- Job: carry a bolted joint through a lander's soft-cored deck panel, so that the screw doesn't crush it.
- Panel: a 25 mm foam core between two 0.61 mm aluminium skins. Each skin has a 6.6 mm hole on the screw axis. The part goes into the core before the second skin is bonded on.
- On one skin stands a strut post with a flat round foot, 36 mm across, or a 12.7 mm column. An M6 screw comes through from the other side and is threaded into that post or column. At the columns and at the two posts that take the worst load, the tank's 4.76 mm titanium ring lies between the other skin and the screw's head.
- The nearest panel edge is 32 mm from the screw axis.
- Worst load, at landing: 1.8 kN down the post, and 1.8 kN sideways acting 45 mm above the panel.
- Vacuum, sun and shade.
- 12 a year.

The sideways load puts 1.8 kN × 45 mm = 81 N m into the panel, and foam under a thin skin can't take that at the edge of a 36 mm foot. The insert is therefore a solid aluminium 6061-T6 disc wider than the foot. Under the two worst-loaded posts it passes the load straight through to the tank's ring, so the foam doesn't have to hold it.

At 38.1 mm, less a 0.3 mm chamfer, its flat face is 37.5 mm across. The whole foot stands on metal with 0.75 mm to spare all round. It also stays well inside the 32 mm to the panel's edge.

The length is the core's 25 mm, so both skins lie flat on it and the screw clamps metal to metal. The bore is a plain 6.6 mm, because the thread is in the post. A thread here as well would stop the screw from drawing the joint together.

It is turned from bright bar: face, bore, chamfer and part off. The bar's own surface serves as the outside, since the insert is potted in and the resin fills the gap round it.

The part in FreeCAD (millimetres):

```python
"""Plain insert."""

import FreeCAD as App
import Part
from FreeCAD import Vector

CLEAR = {3: 3.4, 4: 4.5, 6: 6.6, 8: 9}  # clearance holes
CORE = 25
PLAIN_INSERT_D = 38.1

bore = CLEAR[6]

outside = Part.makeCylinder(PLAIN_INSERT_D / 2, CORE)
outside = outside.makeChamfer(0.3, [e for e in outside.Edges if isinstance(e.Curve, Part.Circle)])

result = outside.cut(Part.makeCylinder(bore / 2, CORE))
Part.show(result)
```
